Rear end of a servo motor: bearing carrier, brake mount and wiring room. Millimetres: x across (to the right, seen from the motor's front) and y up from the shaft axis, z rearward from the housing's end face.

- Housing: bore 180.5 H7, 8.5 deep; M8 at (±86, ±51).
- Bearing 62 x 16 from z 2, sliding; 0.5 kN radial; spring behind it, 2.8 high.
- Brake ahead of z 0: diameter 132, 90 N m, M6 at 45° on a 96 circle.
- Leads and brake socket pass at radius 73, from 60 to 127°.
- Encoder arm: M3 at (±44, ±6), z 26.
- Terminal block: M4 at (±35, 46), z 13. Earth: M5 at (44, 22), z 19.
- Connectors on y 98, z 32: x 21, hole 34, M4 at 42 x 51; x −35, hole 18, M3 at 30 x 33 (along x across).
- Cover, z 65: M4 at (±63, 76), (±63, −20).
- Shroud: M6 at x ±98.5, y 0, z 6.
- Hose-proof. 3,000 yearly.

So many screw points at different depths suit a die casting in A380: bosses, ribs and the wiring room come from the die, and only seats, faces and holes are cut.

Spigot, brake seat and bearing seat are turned in one chucking, so they share an axis. The bearing's bore is 62.02 mm, which lets the outer ring slide. It is 20.8 mm deep: 2 to the bearing, 16 for it and 2.8 for the spring. Three short arcs centre the brake and leave the rest of its rim free. Ribs tie the bearing hub to the room's walls.

One curved window passes the stator's leads and the brake's socket. The roof under the connectors is only 4 to 5 mm thick, so ribs below it give the M4 screws blind threads 6.6 mm deep, and no water follows them in. An O-ring groove runs round the spigot.

The model, in FreeCAD:

```python
"""Rear shield.

z = 0 is the housing's end face, as in the brief, but z points forward here, so the brief's depths are negative.
SHIELD_Z, REAR_BEARING_Z, DISH_Z and the second numbers of POWER_AT and SIGNAL_AT count from the face of the motor's front flange, 284 ahead.
"""

import math
import FreeCAD as App
import Part
from FreeCAD import Vector

HALF = 98  # half the frame's width
STOCK = 0.6  # on the machined faces of the die castings
LEAD_IN = 0.8
CLEARANCE = {3: 3.4, 4: 4.5, 5: 5.5, 6: 6.6, 8: 9}
PITCH = {3: 0.5, 4: 0.7, 5: 0.8, 6: 1, 8: 1.25, 12: 1.75}
FLANGE_T = 25
SPIGOT_D, SPIGOT_L, SPIGOT_INNER_R = 180.5, 8, 86.5  # k6 on both shields, in H7 seats that are cut true to the fitted stator
RING_GROOVE_D, RING_GROOVE_W, RING_GROOVE_AT = 177.4, 2.7, 2.3  # for an O-ring 177 x 2
TIE_AT = (86, 51)
TIE_GRIP = 6
TIE_SEAT_D = 15
REAR_BEARING, REAR_BEARING_Z = (30, 62, 16, 9.5), -302
REAR_SEAT_D = REAR_BEARING[1] + 0.02  # G6: the outer ring slides
WAVE_HIGH = 2.8
HOUSING_L = 259
SHIELD_Z = -FLANGE_T - HOUSING_L
BRAKE_D = 132
BRAKE_CIRCLE = 96
BRAKE_SEAT_D, BRAKE_RIMS, BRAKE_RIM_H, BRAKE_RIM_W, BRAKE_RIM_SPAN = BRAKE_D + 0.06, 3, 3, 4, 24  # arcs on the rear shield centre the pot
SHIELD_L, SHIELD_WALL = 65, 4
SHIELD_CORNER = [(HALF, 40, 8), (93.5, 61, 2.5), (73, 61, 2), (64, 70, 3),  # clears a 25 mm socket on each mounting bolt
                 (60, HALF, 1.5)]
BOX_HALF, BOX_BOTTOM, BOX_TOP, BOX_DRAFT = 58.7, -59.7, 99.2, 0.7
ROOM_HALF, ROOM_BOTTOM, ROOM_TOP, ROOM_DRAFT, ROOM_TOP_R, ROOM_BOTTOM_R = 54.5, -55.5, 94, 1.15, 3.5, 23
REAR_HUB_R, REAR_HUB_L, REAR_LIP_D = 34.5, 24, 50
REAR_SEAT_DEPTH = SHIELD_Z - REAR_BEARING_Z + WAVE_HIGH
WINDOW_R, WINDOW_W, WINDOW_SPAN = 73, 16, 68
SIDE_BOSS_W, SIDE_BOSS_L, SIDE_BOSS_H, SIDE_THREAD, SIDE_DRILL = 12, 22, 12, 14, 17
EARTH_AT, EARTH_BOSS_H, EARTH_THREAD, EARTH_DRILL = (44, 22), 19, 10.5, 13
ARM_AT, ARM_PITCH, ARM_BOSS_W, ARM_BOSS_H, ARM_THREAD, ARM_DRILL = 44, 12, 6.5, 26, 7, 9
BLOCK_SCREWS, BLOCK_BOSS_H, BLOCK_THREAD, BLOCK_DRILL = [(35, 46), (-35, 46)], 13, 9.1, 10.3
COVER_SCREWS = [(s * 63, y) for y in (76, -20) for s in (1, -1)]
COVER_BOSS_D, COVER_THREAD, COVER_DRILL, COVER_BOSS_CORE = 10, 10, 13, 22
PAD_HOLES = {4: (6.6, 7.7), 3: (5.3, 6.1)}  # thread and drill; blind, since they lie outside the O-rings
COVER_LIP_H = 3
POWER_AT = (21, -316)
POWER_HOLE = 34
POWER_SCREWS = (42, 51)
SIGNAL_AT = (-35, -316)
SIGNAL_HOLE = 18
SIGNAL_SCREWS = (30, 33)
SHROUD_T = 2
SHROUD_HALF = 108.5
DISH_Z = -290
DISH_H = 8
SIDE_FACE = SHROUD_HALF - DISH_H - SHROUD_T
X, Y, Z = Vector(1, 0, 0), Vector(0, 1, 0), Vector(0, 0, 1)


def polar(r, angle):
    return r * math.cos(math.radians(angle)), r * math.sin(math.radians(angle))


def slope(angle):
    return math.tan(math.radians(angle))


def four(x, y):
    return [(x, y), (-x, y), (-x, -y), (x, -y)]


def corners(pitch):
    return four(pitch[0] / 2, pitch[1] / 2)


def diagonals(circle):
    return four(*polar(circle / 2, 45))


def mirrored(points, sx, sy):
    return [(sx * x, sy * y, *r) for x, y, *r in points][:: sx * sy]


def all_round(corner):
    """A whole outline from its upper right corner."""
    return [p for sx, sy in four(1, 1) for p in mirrored(corner, sx, sy)]


def rounded(x, y, width, height, radius):
    """The corners of a rounded rectangle about (x, y)."""
    return [(x + a, y + b, radius) for a, b in corners((width, height))]


def outline(points, z=0, inset=0):
    """A level wire through corners (x, y) or (x, y, radius); an anticlockwise one can be drawn in by inset."""
    bends = []
    for i, (x, y, *radius) in enumerate(points):
        here = Vector(x, y, z)
        u = (here - Vector(*points[i - 1][:2], z)).normalize()
        v = (Vector(*points[(i + 1) % len(points)][:2], z) - here).normalize()
        turn = math.atan2(u.x * v.y - u.y * v.x, u.dot(v))
        corner = here + (v - u) * (inset / math.sin(turn))
        if not radius:
            bends.append([corner])
            continue
        r = radius[0] - math.copysign(inset, inset * turn)
        reach = r * math.tan(abs(turn) / 2)
        start, end = corner - u * reach, corner + v * reach
        middle = corner + (v - u).normalize() * (r / math.cos(turn / 2) - r)
        if bends and len(bends[-1]) == 3 and bends[-1][2].distanceToPoint(start) < 1e-6:
            bends[-1] = [bends[-1][0], start, end]  # two quarters make a slot's round end
        else:
            bends.append([start, middle, end])
    edges = []
    for i, bend in enumerate(bends):
        edges.append(Part.LineSegment(bends[i - 1][-1], bend[0]).toShape())
        if len(bend) == 3:
            edges.append(Part.Arc(*bend).toShape())
    return Part.Wire(edges)


def turned(points):
    """A half section through corners (r, z), revolved about z."""
    half = Part.Face(outline(points)).rotated(Vector(), X, 90)
    return half.revolve(Vector(), Z, 360)


def to_axis(points):
    """A half section that is closed along the axis."""
    return [(0, points[0][1]), *points, (0, points[-1][1])]


def drafted(points, z, height, angle):
    """An outline at z drawn out by height, with sides that lean in by angle."""
    inset = abs(height) * slope(angle)
    return Part.makeLoft([outline(points, z), outline(points, z + height, inset)], True, True)


def slot_arc(r, width, start, span, z):
    """The level outline of a slot along an arc."""
    w, middle, end = width / 2, start + span / 2, start + span

    def at(radius, angle):
        return Vector(*polar(radius, angle), z)

    arcs = [(at(r + w, start), at(r + w, middle), at(r + w, end)),
            (at(r + w, end), at(r, end) + Vector(*polar(w, end + 90), 0), at(r - w, end)),
            (at(r - w, end), at(r - w, middle), at(r - w, start)),
            (at(r - w, start), at(r, start) + Vector(*polar(w, start - 90), 0), at(r + w, start))]
    return Part.Wire([Part.Arc(*arc).toShape() for arc in arcs])


def drafted_slot_arc(r, width, start, span, z, height, angle):
    far_width = width - 2 * abs(height) * slope(angle)
    return Part.makeLoft([slot_arc(r, width, start, span, z), slot_arc(r, far_width, start, span, z + height)], True, True)


def copies(shape, places, axis=X, angle=0):
    """Copies of a shape, turned about the origin and then moved to each place."""
    return [shape.rotated(Vector(), axis, angle).translated(Vector(*p)) for p in places]


def blind_thread(d, thread, drill):
    """The room of a blind tapped hole, from z = 0 down."""
    core = round(d - PITCH[d] + 0.01, 1) / 2
    return turned(to_axis([(d / 2, 0), (d / 2, -thread), (core, -thread), (core, -drill), (0.01, -drill - core * slope(20))]))


def cast_boss(d, foot, top):
    """A drafted boss with a flared root, from z = -foot down to -top."""
    root = d / 2 + (top - foot) * slope(2.5)
    return turned(to_axis([(root + 1.6, 1 - foot), (root + 1.6, -foot), (root, -foot, 1.5), (d / 2, -top, 0.5)]))


def core_pin(d, a, b, draft=2.5):
    """The tapered pin that cores a hole for the drill, of drilled diameter d, from z = a to b."""
    r, length = d / 2 - 0.3, abs(a - b)
    return Part.makeCone(r, r - length * slope(draft), length, Vector(0, 0, a), Vector(0, 0, b - a))


def with_cover_ears(half, width):
    """The right half of an outline, mirrored and given an ear round each cover screw."""
    edge, w = half[0][0], width / 2
    ears = [p for x, y in COVER_SCREWS[2::-2]
            for p in ((edge, y - w, 2), (x + w, y - w, w), (x + w, y + w, w), (edge, y + w, 2))]
    right = [half[0], *ears, half[1]]
    return right + mirrored(right, -1, 1)


def side_holes(shape):
    """A hole's room at the mouth of each side boss."""
    return [hole for s in (1, -1) for hole in copies(shape, [(s * SIDE_FACE, 0, DISH_Z - SHIELD_Z)], Y, s * 90)]


def pad_screws(at, pitch):
    """A connector's four screws, across the motor and along it from the shield's joint face."""
    return [(at[0] + x, at[1] - SHIELD_Z + z) for z, x in corners(pitch)]


# the spigot as (r, z), from its end back to the joint face
SPIGOT_LINE = [(SPIGOT_D / 2 - LEAD_IN, SPIGOT_L), (SPIGOT_D / 2, SPIGOT_L - LEAD_IN), (SPIGOT_D / 2, 0)]
REAR_SEAT_LINE = [(BRAKE_SEAT_D / 2 + 0.5, BRAKE_RIM_H), (BRAKE_SEAT_D / 2, BRAKE_RIM_H - 0.5), (BRAKE_SEAT_D / 2, 0),
                  (REAR_SEAT_D / 2 + 0.6, 0), (REAR_SEAT_D / 2, -1.5), (REAR_SEAT_D / 2, -REAR_SEAT_DEPTH),
                  (REAR_LIP_D / 2, -REAR_SEAT_DEPTH)]
PAD_PORTS = [(POWER_AT, POWER_HOLE, POWER_SCREWS, 4), (SIGNAL_AT, SIGNAL_HOLE, SIGNAL_SCREWS, 3)]
ARM_SCREWS = four(ARM_AT, ARM_PITCH / 2)
SPOT_FACES = [(four(*TIE_AT), TIE_GRIP, 18), (ARM_SCREWS, ARM_BOSS_H, 14), ([EARTH_AT], EARTH_BOSS_H, 12), (BLOCK_SCREWS, BLOCK_BOSS_H, 12)]
DEEP_THREADS = [(ARM_SCREWS, ARM_BOSS_H, 3, ARM_THREAD, ARM_DRILL), ([EARTH_AT], EARTH_BOSS_H, 5, EARTH_THREAD, EARTH_DRILL),
                (BLOCK_SCREWS, BLOCK_BOSS_H, 4, BLOCK_THREAD, BLOCK_DRILL)]


def rear_shield_casting():
    end, top, rim = -SHIELD_L - STOCK, SPIGOT_L + STOCK, SPIGOT_D / 2 + STOCK
    seat, lip = REAR_BEARING[1] / 2 - STOCK, REAR_LIP_D / 2 - STOCK
    box = [(BOX_HALF, BOX_BOTTOM, 27), (BOX_HALF, BOX_TOP, 6)]
    casting = drafted(all_round(SHIELD_CORNER), STOCK, -SHIELD_WALL - STOCK, 2)
    parts = [drafted(with_cover_ears(box, COVER_BOSS_D), STOCK, end - STOCK, BOX_DRAFT)]
    for s in (1, -1):
        side_boss = rounded(s * (SIDE_FACE + 1 - SIDE_BOSS_L / 2), 0, SIDE_BOSS_L, SIDE_BOSS_W, 1)
        parts.append(drafted(side_boss, STOCK, -SIDE_BOSS_H - STOCK, 1.5))
    seat_r, seat_h = TIE_SEAT_D / 2 + 0.7, TIE_GRIP + 2 * STOCK
    screw_seat = Part.makeCone(seat_r, seat_r - seat_h * slope(3), seat_h, Vector(0, 0, STOCK), -Z)
    parts += copies(screw_seat, four(*TIE_AT))
    casting = casting.multiFuse(parts).removeSplitter()

    room_half = [(ROOM_HALF, ROOM_BOTTOM, ROOM_BOTTOM_R), (ROOM_HALF, ROOM_TOP, ROOM_TOP_R)]
    room = drafted(room_half + mirrored(room_half, -1, 1), end, -SHIELD_WALL - end, ROOM_DRAFT)
    room = room.makeFillet(1.5, [e for e in room.Edges if e.CenterOfMass.z > -SHIELD_WALL - 0.1])
    casting = casting.cut(room)

    parts = [cast_boss(2 * REAR_HUB_R, SHIELD_WALL, REAR_HUB_L)]
    w, side, bottom = 2.1, ROOM_HALF + 1, ROOM_BOTTOM - 1
    ribs = [(side, w), (-side, w), (-side, -w), (-w, -w), (-w, bottom), (w, bottom), (w, -w), (side, -w)]  # from the hub to the walls
    parts.append(drafted(ribs, STOCK, 3 - REAR_HUB_L, 2.5))
    for where, _, pitch, size in PAD_PORTS:  # under the connectors' screws
        width, height = size + 4.2, PAD_HOLES[size][1] + 1.8
        for x in sorted({x for x, _ in pad_screws(where, pitch)}):
            pad_rib = rounded(x, HALF - 1 - height / 2, width, height, 1.8)
            if x - width / 2 < -ROOM_HALF:  # the outermost runs into the side wall
                pad_rib[1:3] = [(-ROOM_HALF - 1.5, HALF - 1), (-ROOM_HALF - 1.5, HALF - 1 - height)]
            parts.append(drafted(pad_rib, STOCK, COVER_LIP_H + 3 - SHIELD_L, ROOM_DRAFT))
    for s in (1, -1):
        arm_pad = rounded(s * ARM_AT, 0, ARM_BOSS_W, ARM_PITCH + ARM_BOSS_W, ARM_BOSS_W / 2)
        parts.append(drafted(arm_pad, -ARM_BOSS_H - STOCK, ARM_BOSS_H, -2))
    parts += copies(cast_boss(8, SHIELD_WALL, BLOCK_BOSS_H + STOCK), BLOCK_SCREWS)
    parts += copies(cast_boss(10, SHIELD_WALL, EARTH_BOSS_H + STOCK), [EARTH_AT])
    parts.append(turned([(SPIGOT_INNER_R - 2.2, 0), (rim + 0.3, 0), (rim, top), (SPIGOT_INNER_R, top), (SPIGOT_INNER_R - 0.5, STOCK, 1),
                         (SPIGOT_INNER_R - 2.2, STOCK)]))
    for i in range(BRAKE_RIMS):
        start = -90 - BRAKE_RIM_SPAN / 2 + i * 360 / BRAKE_RIMS
        parts.append(drafted_slot_arc((BRAKE_SEAT_D + BRAKE_RIM_W) / 2 - STOCK - 0.2, BRAKE_RIM_W, start, BRAKE_RIM_SPAN,
                                      STOCK, BRAKE_RIM_H - STOCK, 4))
    casting = casting.multiFuse(parts).removeSplitter()

    casting = casting.cut(turned(to_axis([(seat, STOCK), (seat - 0.9, STOCK - REAR_SEAT_DEPTH, 1), (lip, STOCK - REAR_SEAT_DEPTH),
                                          (lip - 0.4, -REAR_HUB_L)])))
    casting = casting.cut(drafted_slot_arc(WINDOW_R, WINDOW_W, 90 - WINDOW_SPAN / 2, WINDOW_SPAN, STOCK, -SHIELD_WALL - STOCK, 4))
    cores = copies(core_pin(CLEARANCE[8], -TIE_GRIP - STOCK, STOCK), four(*TIE_AT))
    cores += copies(core_pin(COVER_BOSS_D - 3.4, STOCK, -COVER_BOSS_CORE, draft=1.5), COVER_SCREWS)
    cores += copies(core_pin(4.5, -EARTH_BOSS_H - STOCK, EARTH_DRILL - EARTH_BOSS_H - 1), [EARTH_AT])
    cores += side_holes(core_pin(5.4, 1, 1 - SIDE_DRILL))
    # the brake screws' holes stay as cast
    brake_hole = Part.makeCone(CLEARANCE[6] / 2 + 0.3, CLEARANCE[6] / 2, SHIELD_WALL + STOCK, Vector(0, 0, -SHIELD_WALL))
    cores += copies(brake_hole, diagonals(BRAKE_CIRCLE))
    return casting.cut(cores)


far = 2 * HALF
shield = rear_shield_casting()
shield = shield.common(turned([(REAR_SEAT_LINE[0][0], SPIGOT_L), *SPIGOT_LINE, (far, 0), (far, -SHIELD_L),
                               (REAR_LIP_D / 2, -SHIELD_L), *REAR_SEAT_LINE[::-1]]))  # all that is turned, and the rim
a, b = RING_GROOVE_AT, RING_GROOVE_AT + RING_GROOVE_W
shield = shield.cut(turned([(RING_GROOVE_D / 2, a), (HALF, a), (HALF, b), (RING_GROOVE_D / 2, b)]))
# connector pad and side bosses
shield = shield.common(Part.makeBox(2 * SIDE_FACE, 2 * far, far, Vector(-SIDE_FACE, HALF - 2 * far, -far / 2)))

spots = []
for places, height, d in SPOT_FACES:
    spots += copies(Part.makeCylinder(d / 2, 1, Vector(0, 0, -height - 1)), places)
shield = shield.cut(spots)

holes = copies(Part.makeCylinder(CLEARANCE[8] / 2, 40, Vector(0, 0, -20)), four(*TIE_AT))
for places, height, *sizes in ((COVER_SCREWS, SHIELD_L, 4, COVER_THREAD, COVER_DRILL), *DEEP_THREADS):
    holes += copies(blind_thread(*sizes), [(x, y, -height) for x, y in places], X, 180)
holes += side_holes(blind_thread(6, SIDE_THREAD, SIDE_DRILL))
shield = shield.cut(holes)

ports = []
for where, hole, pitch, size in PAD_PORTS:
    ports.append(Part.makeCylinder(hole / 2, 2 * (HALF - ROOM_TOP), Vector(where[0], HALF, where[1] - SHIELD_Z), -Y))
    ports += copies(blind_thread(size, *PAD_HOLES[size]), [(x, HALF, z) for x, z in pad_screws(where, pitch)], X, -90)
shield = shield.cut(ports)

result = shield.removeSplitter()
Part.show(result)
```
